This part joins a drone's folding arm to the corner of its hub; 240 are needed a year, for outdoor use. From the middle of its outer face (x outward, z up), the hub's decks lie at z = ±20, with 4.5 mm screw holes at (-4.5, ±18) and (-9.4, ±43.3) and 3.1 mm dowel holes at (-4.5, ±30) above and (-4.5, ±27) below. The hub's sides run back at 120 degrees to x from y = ±36, and its walls begin 17 mm along them.

The arm's joint is 23.8 mm high and turns on a 6 mm pin at (9, 28). A hand screw, M8 under its head and 6.44 mm below, pins it at (9, -28) when open and at (9, 42.7) when folded 90 degrees. Its flank then lies on x = 0 up to y = 50 and must stop there. A 13 mm conduit passes along x. The rotor lifts 147 N at x = 450.

The lift puts 147 N x 441 mm = 65 N·m across the pins, so I mill the fork from 7075 plate. Two 8 mm ears leave a 24 mm gap, 0.2 mm over the joint. Their middles are 32 mm apart, so they carry a couple of 2.0 kN, shared by the two pins. The upper ear is threaded M8 at both lock seats; the lower is bored 6.5 mm for the screw's plain end.

The front wall is 9 mm thick, enough for M4 threads and dowel seats from both decks. Between those I pocket it from behind to a 2.5 mm web. The dowel spacing differs above and below, so the fork goes in one way up only. Wings 17 mm long meet the hub's walls. On the pin's side the front face runs on as a horn to y = 50.7, where the folded arm stops. The conduit's hole is 22 mm, with edges rounded to 3 mm so that it does not chafe.

The part in CadQuery (millimetres):

```python
"""Arm fork."""

import math
import cadquery as cq

PITCH = {3: 0.5, 4: 0.7, 5: 0.8, 8: 1.25, 16: 1}  # ISO 261
DOWEL_D = 3
DOWEL_SEAT = 5
DOWEL_DRILL = (2.8, 5.6)
HUB_H = 40
FACE_W = 72
FORK_DOWEL_Y = {1: 30, -1: 27}  # above and below; they differ so that a fork goes in one way up only
FORK_T, WING_L, FORK_INNER_R = 9, 17, 6.5
FORK_SCREW_Y, WING_SCREW, FORK_TAP = 18, 11, 10.5
PIN_X, PIN_Y, PIN_D = 9, 28, 6
EAR_R, EAR_T = 8, 8
WIRE_WAY, WIRE_EDGE_R = 22, 3
FORK_POCKET_Y, FORK_POCKET, FORK_WEB = 29.5, (15, 24, 5), 2.5
LOCK_THREAD = 8
LOCK_BORE = 6.5


def direction(angle):
    """A unit vector in the plan."""
    return cq.Vector(math.cos(math.radians(angle)), math.sin(math.radians(angle)), 0)


def drilled(body, places, side, d, depth):
    """Blind holes from the upper (side 1) or the lower (side -1) face."""
    drills = (
        cq.Workplane("XY", origin=(0, 0, side * HUB_H / 2))
        .pushPoints(places)
        .circle(d / 2)
        .extrude(-side * depth)
    )
    return body.cut(drills)


def tapped(body, places, side, d, depth):
    """A blind thread, drilled three pitches deeper."""
    body = drilled(body, places, side, d, depth)
    return drilled(body, places, side, d - PITCH[d], depth + 3 * PITCH[d])


def dowel_seat(body, places, side):
    body = drilled(body, places, side, DOWEL_D, DOWEL_SEAT)
    return drilled(body, places, side, *DOWEL_DRILL)


def through(body, places, d):
    return body.cut(
        cq.Workplane("XY", origin=(0, 0, -HUB_H)).pushPoints(places).circle(d / 2).extrude(2 * HUB_H)
    )


FORK_CORNER = cq.Vector(0, FACE_W / 2, 0)
WING_ALONG, WING_INWARD = direction(120), direction(210)
WING_HOLE = FORK_CORNER + WING_ALONG * WING_SCREW + WING_INWARD * (FORK_T / 2)
FORK_HOLES = [(x, s * y) for x, y in ((-FORK_T / 2, FORK_SCREW_Y), (WING_HOLE.x, WING_HOLE.y)) for s in (-1, 1)]
FORK_DOWELS = {side: [(-FORK_T / 2, s * y) for s in (-1, 1)] for side, y in FORK_DOWEL_Y.items()}  # they carry the arms' moment into the decks
WING_TIP = FORK_CORNER + WING_ALONG * WING_L
PARK_Y = WING_TIP.y - EAR_R
LOCK_SEATS = [(PIN_X, -PIN_Y), (PIN_X, PARK_Y)]  # for the open arm, and for the folded one


def fork_body():
    """The fork from above: a front wall, two wings that continue the hub's sides, the ears, and the horn that stops the fold."""
    inner_y = FACE_W / 2 - FORK_T * math.tan(math.pi / 6)
    wing_end = WING_TIP + WING_INWARD * FORK_T
    rounded = [(-FORK_T, inner_y), (-FORK_T, -inner_y), (0, -FACE_W / 2)]
    return (
        cq.Workplane("XY", origin=(0, 0, -HUB_H / 2))
        .moveTo(WING_TIP.x, WING_TIP.y)
        .lineTo(wing_end.x, wing_end.y)
        .lineTo(-FORK_T, inner_y)
        .lineTo(-FORK_T, -inner_y)
        .lineTo(wing_end.x, -wing_end.y)
        .lineTo(WING_TIP.x, -WING_TIP.y)
        .lineTo(0, -FACE_W / 2)
        .lineTo(PIN_X, -PIN_Y - EAR_R)
        .threePointArc((PIN_X + EAR_R, -PIN_Y), (PIN_X, -PIN_Y + EAR_R))
        .lineTo(0, -PIN_Y + EAR_R)
        .lineTo(0, PIN_Y - EAR_R)
        .lineTo(PIN_X, PIN_Y - EAR_R)
        .tangentArcPoint((PIN_X + EAR_R, PIN_Y), relative=False)
        .lineTo(PIN_X + EAR_R, PARK_Y)
        .tangentArcPoint((PIN_X, WING_TIP.y), relative=False)
        .close()
        .extrude(HUB_H)
        .edges("|Z")
        .filter(lambda e: any(math.dist((e.Center().x, e.Center().y), p) < 0.01 for p in rounded))
        .fillet(FORK_INNER_R)
    )


def fork_pockets():
    width, height, radius = FORK_POCKET
    return (
        cq.Workplane("YZ", origin=(-FORK_WEB, 0, 0))
        .pushPoints([(-FORK_POCKET_Y, 0), (FORK_POCKET_Y, 0)])
        .rect(width, height)
        .extrude(-2 * FORK_T)
        .edges("|X")
        .fillet(radius)
    )


fork = (
    fork_body()
    .cut(cq.Workplane("XY").box(PIN_X + EAR_R, 2 * FACE_W, HUB_H - 2 * EAR_T, centered=(False, True, True)))
    .cut(fork_pockets())
)
fork = through(fork, [(PIN_X, PIN_Y)], PIN_D)
fork = through(fork, LOCK_SEATS, LOCK_BORE)
fork = drilled(fork, LOCK_SEATS, 1, LOCK_THREAD, EAR_T)  # M8 in the upper ear
for side in (-1, 1):
    fork = tapped(fork, FORK_HOLES, side, 4, FORK_TAP)
for side, places in FORK_DOWELS.items():
    fork = dowel_seat(fork, places, side)
fork = fork.cut(cq.Workplane("YZ", origin=(-2 * FORK_T, 0, 0)).circle(WIRE_WAY / 2).extrude(4 * FORK_T))
fork = (
    fork.edges("%CIRCLE")
    .filter(lambda e: abs(2 * e.radius() - WIRE_WAY) < 0.01)
    .fillet(WIRE_EDGE_R)
)

result = fork
```
